The lidar on our field vehicle has to sit on top of a square-cut post, and this piece joins the two. Datum: the middle of the post's top, y along the view.

The post is an 80 x 60 mm tube (x by y) with 4 mm walls and 8 mm corners. It has two M4 threads in its +y face at x = ±22, 18 mm down. The lidar's foot is 84 x 52 mm, centred at (-8, 8), with M4 threads at x = ±24, y = -4 and 20, open downward. Its M12 plug points down at (0, 8). A 3 mm lead from a camera above must also pass into the post, close behind the lidar.

The lidar and camera weigh 0.5 kg and must not rock when the vehicle bumps along. Outdoors, in sun and rain. Two a year.

To keep the lidar from rocking, the mount grips the post's sides as well as its end. It is a cap with a 36 mm skirt, sintered from PA12: at two a year this pocketed shape needs no tool.

The top is 96 x 70 mm and shifted 4 mm to -x, because the lidar reaches to x = -50 while the post ends at +40. The pocket has 0.6 mm of play. In y all of it lies on the near side, so the two screws in the far wall draw the cap flat against the post without bending it.

The roof is 10 mm thick. The lidar's screws go up through it, and their heads fit inside the tube. A 24 x 30 mm window passes the plug and ends under the lidar's foot, 8 mm short of its near edge. From there a slot 5 mm wide runs on to 6.5 mm behind the foot, for the camera's lead. A window that ran on behind the foot at its full width, by 8 mm, would let rain into the post through a strip of 24 x 8 mm. The post stands on a closed deck and has no drain, so water could stand about 40 mm deep in it, up to the hole where the cables leave.

The slot is open to the window, so the lead goes down through the window with its plug on and slips sideways into the slot's end, before the lidar is screwed down. The slot still has to be closed round the lead: before the mount goes on the post, it is filled over its whole length and depth with neutral-cure silicone sealant, up against the lidar's foot. There is 1 mm for the sealant on each side of the lead.

CAD program (build123d, mm):

```python
"""Sensor mount."""

from collections import defaultdict
from dataclasses import dataclass
from build123d import *

CLEARANCE = {2.5: 2.9, 3: 3.4, 4: 4.5, 5: 5.5, 6: 6.6, 8: 9, 10: 11}
UP = (0, 0, 1)
DOWN = (0, 0, -1)
NEAR = (0, -1, 0)
ON_FACE = (Align.CENTER, Align.CENTER, Align.MIN)
CUT = Mode.SUBTRACT


def corners(across_x, across_y, z=0, centre=(0, 0)):
    return sorted({(centre[0] + i * across_x / 2, centre[1] + j * across_y / 2, z) for i in (-1, 1) for j in (-1, 1)})


def facing(at, way):
    """A place at a point, with its z along way."""
    return Location(Plane(at, z_dir=way))


def rounded(width, height, radius, plane=Plane.XY, at=(0, 0)):
    with BuildSketch(plane) as sketch:
        with Locations(at):
            RectangleRounded(width, height, radius)
    return sketch.sketch


@dataclass(frozen=True)
class Drilled:
    at: tuple
    along: tuple
    d: float
    depth: float
    thread: float = 0
    thread_depth: float = 0
    countersink: float = 0
    reamed: bool = False
    through: bool = True


def plain(d, depth, spots, along=DOWN, **more):
    return [Drilled(p, along, d, depth, **more) for p in spots]


def drill(holes):
    """Cuts a table of holes into the part that is being built."""
    patterns = defaultdict(list)
    for h in holes:
        patterns[h.d, h.depth, h.thread, h.thread_depth, h.countersink, h.reamed].append(facing(h.at, h.along))
    for (d, depth, thread, thread_depth, countersink, reamed), places in patterns.items():
        with Locations(*places):
            Cylinder(d / 2, depth, align=ON_FACE, mode=CUT)
            if thread:
                Cylinder(thread / 2, thread_depth, align=ON_FACE, mode=CUT)
            if reamed:
                with Locations((0, 0, depth)):
                    Cone(d / 2 - 0.1, 0, 0.3 * d, align=ON_FACE, mode=CUT)
            if countersink:
                Cone(countersink / 2, d / 4, countersink / 2 - d / 4, align=ON_FACE, mode=CUT)


POST = (80, 60)
POST_WALL = 4
HEAD, HEAD_SHIFT, HEAD_HEIGHT, HEAD_SKIRT, HEAD_PLAY = (96, 70), -4, 10, 36, 0.6  # the mount is a cap over the post's end
LIDAR_AT = (-8, 8, HEAD_HEIGHT)
HEAD_SCREWS = [(x, HEAD[1] / 2, -HEAD_SKIRT / 2) for x in (-22, 22)]
LIDAR_SCREWS = corners(48, 24, 0, (0, LIDAR_AT[1]))

with BuildPart() as part:
    extrude(rounded(*HEAD, 10, Plane.XY.offset(HEAD_HEIGHT), (HEAD_SHIFT, 0)), -HEAD_HEIGHT - HEAD_SKIRT)
    fillet(part.edges().group_by(Axis.Z)[-1], 1)
    extrude(rounded(POST[0] + HEAD_PLAY, POST[1] + HEAD_PLAY, 2 * POST_WALL - 1, at=(0, -HEAD_PLAY / 2)), -HEAD_SKIRT, mode=CUT)
    extrude(rounded(24, 30, 6, at=(0, 5)), HEAD_HEIGHT, mode=CUT)  # for the lidar's plug; its foot covers this window
    extrude(rounded(5, 20, 2, at=(0, -14.5)), HEAD_HEIGHT, mode=CUT)  # for the camera's lead, and filled with sealant round it
    drill(plain(CLEARANCE[4], HEAD_HEIGHT, LIDAR_SCREWS, UP) + plain(CLEARANCE[4], (HEAD[1] - POST[1]) / 2, HEAD_SCREWS, NEAR))

result = part.part
```
